Body of a robot's wrist joint. It holds gear, motor and electronics, and carries the neighbouring part on its side. Datum: joint axis, z = 0 at the output face, sizes in mm.

- Gear unit: diameter 80, rear face at z = 37; twelve M3 screws on a 74 circle reach z = 44.5.
- Stator: diameter 60, z = 43 to 53, bonded; winding ends 4.5 beyond each face.
- Shaft bearing: 32 outside, z = 63 to 70, pressed. A snap ring 1.5 thick and 33.2 across holds it, z = 61.5 to 63.
- Brake pin's bush: 12 outside, pressed 7 deep into the deck at z = 69, at radius 25 and 215°. Angles run anticlockwise from the side face, seen from the lid.
- Motor leads: through an 8 mm hole to the board, at radius 26.5 and 282°.
- Three M3 posts at radius 36.5, standing on z = 69. They carry a board whose plugs, from z = 82.6, must be reachable by hand with the lid off.
- Neighbour: face 54 from the axis, centred at z = 61.7; pilot 64 × 7, eight M4 screws on a 74 circle, entering 7.2. An M3 × 12 alignment screw enters its pilot from the lid's side, 4 behind the face.
- Sealing ring runs on diameter 85.8, z = 8.5 to 10.5.
- Wires pass from the side face to the board.
- 56 N m peak; IP54; 4,500 a year.

A hollow barrel with a side branch, 4,500 times a year, pays for a metal die. I choose gravity die casting in A356, because it can be heat treated to T6 for the M3 and M4 threads. The room behind the side port's ring is 81 mm wide and the ring's bore only 61, so a sand core must form it. At 56 N m each gear screw carries 56 / (12 × 0.037) = 126 N sideways.

The main seats step down from the mouth: 80, 60.1, 57.4 and 32 mm. One clamping can bore them all, so gear, stator and bearing share an axis.

The barrel is 90 mm across, with 3.7 mm walls round the board. The side port is 89.4 mm and blends in with a 7 mm radius. Its ring is 15.5 mm deep, which leaves 6 mm behind the 9.5 mm thread holes. Its bore is cored to 61 mm, and its first 7.5 mm are machined to 64.

The rim slants by 22°. It passes over the port at z = 112 and drops to 75 opposite, below the board, so fingers can reach in from that side.

CAD program (CadQuery, mm):

```python
"""Wrist housing."""

import math
import cadquery as cq

LEAD = 0.5  # lead-in chamfer
GLUE_GAP = 0.1  # off the diameter of a bonded seat
SEAT_GRIP = 0.02  # of a bored or reamed seat
SPANNER_GAP = 4.5
COUNTERBORE = 6
PORT_STEP = 0.6  # a side port is this much slimmer than its barrel
SPIGOT = 7
PILOT_DEPTH = SPIGOT + 0.5
LOCK_L, LOCK_Z, LOCK_WALL, LOCK_HOLE = 12, 4, 7, 3.1  # the alignment screw that clocks and locks each coupling
CORED = 3  # a cored bore is this much smaller than the seat that is cut in it
GEAR_SCREWS = 12  # in each of the gear's two rings
BAND_STEP = 4.2  # off the diameter, for slide ring and flat ring
LIP_L, LIP_T, LIP_CONE = 2, 0.65, 3  # the housing's lip under the slide ring
BEARING_W = 7
SNAP_DEEP = 0.6
SNAP_GROOVE = 1.6
SNAP_LAND = 3
BOSS_T, BOSS_WALL = 2, 2.5  # the shaft bearing's shoulder stands out of the deck
PIN_SUNK = 7
PIN_BUSH_D, PIN_VENT = 12, 2  # the brake pin's hardened bush, DIN 179, and the vent under it
POST_M = 3
POST_AF = 5.5
POST_STUD = 6

# z runs from the output face to the lid, and the side port looks along +x
# the outside
d = 90
port_z = 61.7
port_x = 54
blend = 7
rim_z = 93.5
rim_slope = 22
top_z = 120
posts = 3
post_r = 36.5
# casting
wall = 3.7
room_x = 21
bulkhead_t = 9
# coupling
flange_t = 4
pilot_d = 64
ring_pcd = 74
ring_n = 8
ring_m = 4
ring_screw_l = 12
# gear
gear_d = 80
gear_pcd = 74
gear_m = 3
gear_screw_l = 30
spline_z = 8
spline_t = 6.5
race_t = 17
brim_t = 2.5
adapter_t = 3
# motor
stator_d = 60
stack = 10
coil_h = 4.5
stack_rim = 1.8
lead_r = 26.5
lead_hole = 8
# shaft
bearing_d = 32
# under the lid
pin_r = 25
pin_angle = 215
lead_angle = 282

r = d / 2
lip_z = flange_t + SPANNER_GAP
mouth_z = lip_z + LIP_L
step_d = d - BAND_STEP
ring_deep = ring_screw_l - flange_t + 1.5
land = ring_deep + 6
race_z = spline_z + spline_t
seat_z = race_z + race_t + brim_t + adapter_t
gear_deep = race_z + gear_screw_l - seat_z + 1
stack_z = seat_z + 1.5 + coil_h
shoulder_z = stack_z + stack
coil_room_d = stator_d - 2 * stack_rim + 1
bulkhead_z = shoulder_z + coil_h + 2.5
deck_z = bulkhead_z + bulkhead_t
rear_z = bulkhead_z + SNAP_LAND
boss_z = rear_z + BEARING_W + BOSS_T
boss_d = bearing_d + 2 * BOSS_WALL
chamber_d = d - 2 * wall

# the side port's face: z outward
port = cq.Plane(origin=(port_x, 0, port_z), xDir=(0, 0, -1), normal=(1, 0, 0))


def polar(radius, angle):
    return radius * math.cos(math.radians(angle)), radius * math.sin(math.radians(angle))


def turned(corners):
    """A solid turned about z from corners (radius, z)."""
    plane = cq.Plane(origin=(0, 0, 0), xDir=(-1, 0, 0), normal=(0, 1, 0))
    return cq.Workplane(plane).polyline(corners).close().revolve(360, (0, 0, 0), (0, 1, 0))


def level(z):
    return cq.Workplane("XY", origin=(0, 0, z))


def housing_skin():
    """The housing's outside, before its ends are cut."""
    barrel = turned([(0, -40), (r, -40), (r, top_z + 40), (0, top_z + 40)])
    branch = cq.Workplane(port).circle(r - PORT_STEP / 2).extrude(-port_x)
    return barrel.union(branch).edges("%BSPLINE").fillet(blend)


def housing_room():
    """The hollow of a housing."""
    # the wall round gear and stator, where it crosses the port
    sleeve = turned([
        (0, 0),
        (gear_d / 2 + 2.5, 0),
        (gear_d / 2 + 2.5, seat_z + gear_deep + 4),
        (stator_d / 2 + 4.5, seat_z + gear_deep + 9),
        (stator_d / 2 + 4.5, deck_z),
        (0, deck_z),
    ]).union(
        level(seat_z).polarArray(post_r, 180 / posts, 360, posts).circle(POST_AF - 1).extrude(deck_z - seat_z)
    )

    neck, wide = (pilot_d - CORED) / 2, r - wall - 0.8
    port_room = (
        cq.Workplane(port).workplane(offset=room_x - port_x)
        .circle(wide).extrude(port_x - land - room_x)
        .edges("%CIRCLE").fillet(3)
        .union(cq.Workplane(port).workplane(offset=-land).circle(neck).extrude(land + 10))
    )

    # from the mouth: lip and gear seat, its cone leads the gear in
    corners = [
        (0, lip_z),
        (step_d / 2 - LIP_T, lip_z),
        (gear_d / 2, lip_z + LIP_CONE),
        (gear_d / 2, seat_z),
    ]
    # stator seat, room for the coils, bearing seat and its shoulder
    z = seat_z
    for bore, end in [
        (stator_d + GLUE_GAP, shoulder_z),
        (coil_room_d, bulkhead_z),
        (bearing_d - SEAT_GRIP, rear_z + BEARING_W),
        (bearing_d - 3, boss_z),
    ]:
        corners += [(bore / 2 + LEAD, z), (bore / 2, z + LEAD), (bore / 2, end)]
        z = end
    corners += [
        (boss_d / 2, boss_z),
        (boss_d / 2, deck_z),
        (chamber_d / 2, deck_z),
        (chamber_d / 2, top_z + 10),
        (0, top_z + 10),
    ]
    return port_room.cut(sleeve).union(turned(corners))


def coupling_seat(piece):
    """Pilot bore, ring of threads and alignment hole, for an output flange or a tube's end."""
    pilot_r = pilot_d / 2
    pilot = (
        cq.Workplane("XY", origin=(port_x, 0, port_z))
        .polyline([(-PILOT_DEPTH, 0), (-PILOT_DEPTH, pilot_r), (-LEAD, pilot_r), (0, pilot_r + LEAD), (0, 0)])
        .close()
        .revolve(360, (0, 0, 0), (1, 0, 0))
    )
    threads = (
        cq.Workplane(port).polarArray(ring_pcd / 2, 180 / ring_n, 360, ring_n)
        .circle(ring_m / 2).extrude(-ring_deep)
    )
    lock = cq.Workplane("XY", origin=(port_x - LOCK_Z, 0, port_z + pilot_r + LOCK_WALL))
    return (
        piece.cut(pilot)
        .cut(threads)
        .cut(lock.circle(LOCK_HOLE / 2).extrude(-(LOCK_WALL + 1)))
        .cut(lock.circle(COUNTERBORE / 2).extrude(LOCK_L))
    )


def housing():
    below_mouth = level(mouth_z).rect(300, 300).extrude(-100)
    above_rim = level(rim_z).transformed(rotate=(0, -rim_slope, 0)).rect(300, 300).extrude(200)
    lip = turned([(0, lip_z), (step_d / 2, lip_z), (step_d / 2, lip_z + LIP_CONE), (0, lip_z + LIP_CONE)])
    piece = housing_skin().cut(below_mouth).cut(above_rim).union(lip).cut(housing_room())
    piece = coupling_seat(piece)

    gear_threads = (
        level(seat_z).polarArray(gear_pcd / 2, 180 / GEAR_SCREWS, 360, GEAR_SCREWS)
        .circle(gear_m / 2).extrude(gear_deep)
    )
    post_threads = (
        level(deck_z).polarArray(post_r, 180 / posts, 360, posts)
        .circle(POST_M / 2).extrude(-(POST_STUD + 1))
    )
    snap_groove = level(rear_z - SNAP_GROOVE).circle(bearing_d / 2 + SNAP_DEEP).extrude(SNAP_GROOVE)
    pin = level(deck_z).center(*polar(pin_r, pin_angle))
    # way for the motor's leads
    lead_way = turned([
        (0, -0.3 * lead_hole),
        (lead_hole / 2, 0),
        (lead_hole / 2, bulkhead_t + 2),
        (0, bulkhead_t + 2),
    ]).translate((*polar(lead_r, lead_angle), bulkhead_z - 2))

    return (
        piece.cut(gear_threads)
        .cut(post_threads)
        .cut(snap_groove)
        .cut(pin.circle((PIN_BUSH_D - SEAT_GRIP) / 2).extrude(-PIN_SUNK))
        .cut(pin.circle(PIN_VENT / 2).extrude(-bulkhead_t))
        .cut(lead_way)
    )


result = housing()
```
